- 240,000 a year, twelve for each servo motor.
- It insulates the two coil sides in a stator slot from the steel.
- Datum: shaft axis and the slot's middle line. The slot is 60 long. It is 11 wide at 34 from the axis and 14.5 wide at 40.5, with a floor of two faces that meet at 42.4. Corners have 0.5 radius, and the mouth toward the bore is 3 wide.
- It goes in from the slot's end before winding. A winding needle then works through the mouth, and a wedge with a 10 mm wide head later slides in under the mouth.
- End insulators have 3.5 mm high saddles, over which the wire turns.
- 140 V between phases, pulsed; about 110 C; varnished in place. A thermistor on the end turns gives the overheat alarm at 150 C.

The liner must cover the steel wherever a coil could touch it, and take little room from the copper. A laminate does that: polyester film between two layers of polyester fleece (DMD), of class F and 0.23 thick in all, cut on a steel-rule die and creased hot over a form. Moulding a wall this thin over 65 mm would be hard to fill.

It follows flanks and floor with 0.02 of play, which varnish fills. At the top it folds in under both tooth tips and leaves 3.6 open, wider than the 3 mm mouth, so the needle doesn't catch its edges. The 10 mm wedge then laps each lip by 3.2, and no wire can creep round to the steel.

It stands 2.5 out of the stack at each end, which gives surface distance at the slot's edge and stays below the 3.5 mm saddles. Plain polyester film would carry 110 C, but has little reserve above about 130. The alarm comes only at 150 C, so an overloaded motor could hold plain film up to 20 C too hot with no warning, and it is the insulation to the steel that would suffer. The class F laminate is good for 155 C, 5 above the alarm. DMD is also sold in class B, for 130 C, so the order must name class F.

The model, in OpenSCAD:

```openscad
// Slot liner, of class F laminate: polyester film between layers of fleece (DMD).

$fn = 96;

SHEET = 0.5;
STATOR_SHEETS = 120;  // the stack is gauged under the press to 60 +-0.25, with a sheet more or less
SLOTS = 12;
TOOTH = 7;
SLOT_TOP = 34;
SLOT_FLOOR = 41;
SLOT_CORNER = 0.5;
LINER_T = 0.23;
LINER_PLAY = 0.02;
LINER_CUFF = 2.5;
LINER_MOUTH = 3.6;  // its lips fold under the tooth tips, and varnish fills the play
LINING = LINER_T + LINER_PLAY;
STACK_LEN = STATOR_SHEETS * SHEET;
HALF_SLOT = 180 / SLOTS;
eps = 0.01;

function turned(point, degrees) = [
    point[0] * cos(degrees) - point[1] * sin(degrees),
    point[0] * sin(degrees) + point[1] * cos(degrees)
];

// A slot about +X, inset from the iron, with its corners rounded.
module slot(inset) {
    top = [SLOT_TOP, SLOT_TOP * tan(HALF_SLOT) - TOOTH / 2 / cos(HALF_SLOT)];
    floor_corner = turned([SLOT_FLOOR, -TOOTH / 2], HALF_SLOT);

    offset(r = SLOT_CORNER - inset)
        offset(delta = -SLOT_CORNER)
            polygon([
                [top[0], -top[1]],
                [floor_corner[0], -floor_corner[1]],
                [SLOT_FLOOR / cos(HALF_SLOT), 0],
                floor_corner,
                top
            ]);
}

linear_extrude(height = STACK_LEN + 2 * LINER_CUFF, center = true)
    difference() {
        slot(LINER_PLAY);
        slot(LINING);
        // the mouth, between the lips
        translate([SLOT_TOP, -LINER_MOUTH / 2])
            square([LINING + eps, LINER_MOUTH]);
    }
```
